The air splitter on a therapy glove's wrist sits in a two-part housing. Design the upper part, 30,000 a year.

Datum: the splitter's centre, in the seam between the parts; y points to the fingers. The lower part is a shield 64 mm wide and 36 mm long. The splitter measures 52.6 × 8 mm, its top is 5.2 mm above the seam, and it must not lift by more than 0.3 mm.

Tubes 7 mm thick lie with their axes in the seam. Four leave forward, at x = ±7.5 (housing edge at y = 20) and ±22.5 (y = 17). Two leave rearward at x = ±4 (y = −20.5); these get tugged with up to 20 N, which their barbs shouldn't have to take alone.

Self-tapping screws, 2.2 mm, come from below at (±16, −8.5) and reach 3.3 mm above the seam. The lower part has recesses there, 4.9 mm wide and 1.5 mm deep. A film badge, a rounded shield of 35 × 18 × 0.3 mm, goes on top. Stay below 10 mm in height, with no edge to catch a sleeve.

This is a shallow shell of ABS, 8 mm high with 1.6 mm walls. Its upper edge is rounded to R 3.5, so sleeves slide over it. The collars' mouths stand 1.7 mm proud of the tubes, where a square rim would catch a sleeve. Their outer edges are therefore rounded to R 1, and only the 0.7 mm next to the tube stays upright. The lower part's designer is asked to round its half collars to R 1 too, or their square corners will stand out at the seam.

Half collars form the tubes' exits. The four forward ones have bores of 7.6 mm and only guide the 7 mm tubes. The two rearward ones have 6.5 mm, so the closed housing squeezes the tubes and takes the tug off their barbs.

Two ribs reach down to 0.2 mm above the splitter and stop it from lifting. The screw bosses run 1.5 mm past the seam into the recesses below. That aligns the parts, and lets the screws reach 4.8 mm into a 1.8 mm hole: about 3 mm of full thread, and their point. The badge lies flush in a recess 0.3 mm deep, with 0.15 mm of play.

The mould parts at the seam and round the collars. The upright shut-offs there will wear, and need hard inserts.

CAD program (build123d, mm):

```python
"""Manifold cover. z = 0 is the housing's underside, so the seam with the brief's datum lies at z = 8."""

from build123d import *

BASE = (Align.CENTER, Align.CENTER, Align.MIN)
SHIELD = [(0, 19.5, 85), (-34, 13, 10), (-29, -11, 16), (0, -19.5, 40), (29, -11, 16), (34, 13, 10)]
OVAL = [(0, 11, 50), (-18.5, 8, 5), (-15.5, -5, 8), (0, -8.5, 25), (15.5, -5, 8), (18.5, 8, 5)]
PORT_HIGH, MANIFOLD_HIGH, MANIFOLD_WALL, MANIFOLD_EDGE, FILM = 8, 16, 1.6, 3.5, 0.3
OUTLETS = {"little": (-22.5, 17), "ring": (-7.5, 20), "middle": (7.5, 20), "index": (22.5, 17)}  # x, and y of the collar's mouth
INLET_X, INLET_MOUTH, COLLAR, COLLAR_BORE = 4, -20.5, 10.4, 7.6
INLET_BORE = 6.5  # the halves of the inlet collar squeeze both hoses, and take the pull off their barbs
COLLAR_EDGE = 1  # rounds the collars' mouths, where a sleeve would catch; the lower part's half collars need the same
GALLERY = (52.6, 8, 8)
GALLERY_Y = 0
LID_THICK = 1.2
MANIFOLD_SCREWS = [(-16, -8.5), (16, -8.5)]


def blank(outline, holes=()):
    """A flat outline from its corners (x, y, radius), with holes (x, y, diameter)."""
    with BuildSketch() as flat:
        turning = sum(a[0] * b[1] - b[0] * a[1] for a, b in zip(outline, outline[1:] + outline[:1]))
        Polygon(*[corner[:2] for corner in (outline if turning > 0 else outline[::-1])], align=None)
        for x, y, radius in outline:
            if radius:
                fillet(flat.vertices().sort_by_distance((x, y, 0))[0], radius)
        for x, y, d in holes:
            with Locations((x, y)):
                Circle(d / 2, mode=Mode.SUBTRACT)
    return flat.sketch


def shield_form(way, inset=0.0):
    """The manifold's outside above (way 1) or below its seam, or the room in it."""
    high = (MANIFOLD_HIGH - PORT_HIGH if way > 0 else PORT_HIGH) - inset
    with BuildPart() as form:
        with BuildSketch(Plane.XY.offset(PORT_HIGH)):
            add(blank(SHIELD))
            if inset:
                offset(amount=-inset)
        extrude(amount=way * high, taper=3)
        fillet(form.edges().group_by(Axis.Z)[-1 if way > 0 else 0], (MANIFOLD_EDGE if way > 0 else 2.4) - inset)
    return form.part


def collar_forms(bores=False):
    """The collars round the tubes, or their bores."""
    more = 1 if bores else 0
    with BuildPart() as forms:
        for x, mouth in OUTLETS.values():
            with BuildSketch(Plane.XZ.offset(-mouth - more)):
                with Locations((x, PORT_HIGH)):
                    Circle((COLLAR_BORE if bores else COLLAR) / 2)
            extrude(amount=7 + 2 * more)
        with BuildSketch(Plane.XZ.offset(-INLET_MOUTH + more)):
            with Locations((0, PORT_HIGH)):
                if bores:
                    with GridLocations(2 * INLET_X, 0, 2, 1):
                        Circle(INLET_BORE / 2)
                else:
                    SlotCenterToCenter(2 * INLET_X, COLLAR)
        extrude(amount=-6 - 2 * more)
        if not bores:
            mouths = [INLET_MOUTH, *[mouth for _, mouth in OUTLETS.values()]]
            fillet([edge for edge in forms.edges() if any(abs(edge.center().Y - y) < 0.01 for y in mouths)], COLLAR_EDGE)
    return forms.part


def manifold_half(way):
    with BuildPart() as half:
        add(collar_forms())
        split(bisect_by=Plane.XY.offset(PORT_HIGH), keep=Keep.TOP if way > 0 else Keep.BOTTOM)
        add(shield_form(way))
        add(shield_form(way, MANIFOLD_WALL), mode=Mode.SUBTRACT)
        add(collar_forms(bores=True), mode=Mode.SUBTRACT)
    return half.part


with BuildPart() as cover:
    add(manifold_half(1))
    with Locations(*[(x, y, PORT_HIGH - 1.5) for x, y in MANIFOLD_SCREWS]):
        Cone(2.3, 2.45, MANIFOLD_HIGH - PORT_HIGH + 0.5, align=BASE)
        Cone(0.92, 0.84, MANIFOLD_HIGH - PORT_HIGH - 0.2, align=BASE, mode=Mode.SUBTRACT)
    with BuildSketch(Plane.XY.offset(MANIFOLD_HIGH - 1)):  # ribs that hold the distributor down
        with Locations((-15, GALLERY_Y), (15, GALLERY_Y)):
            Rectangle(1, GALLERY[1])
    extrude(amount=PORT_HIGH + GALLERY[2] / 2 + LID_THICK + 0.2 - MANIFOLD_HIGH + 1)
    with BuildSketch(Plane.XY.offset(MANIFOLD_HIGH)):
        add(blank(OVAL))
        offset(amount=0.15)
    extrude(amount=-FILM, mode=Mode.SUBTRACT)

result = cover.part
```
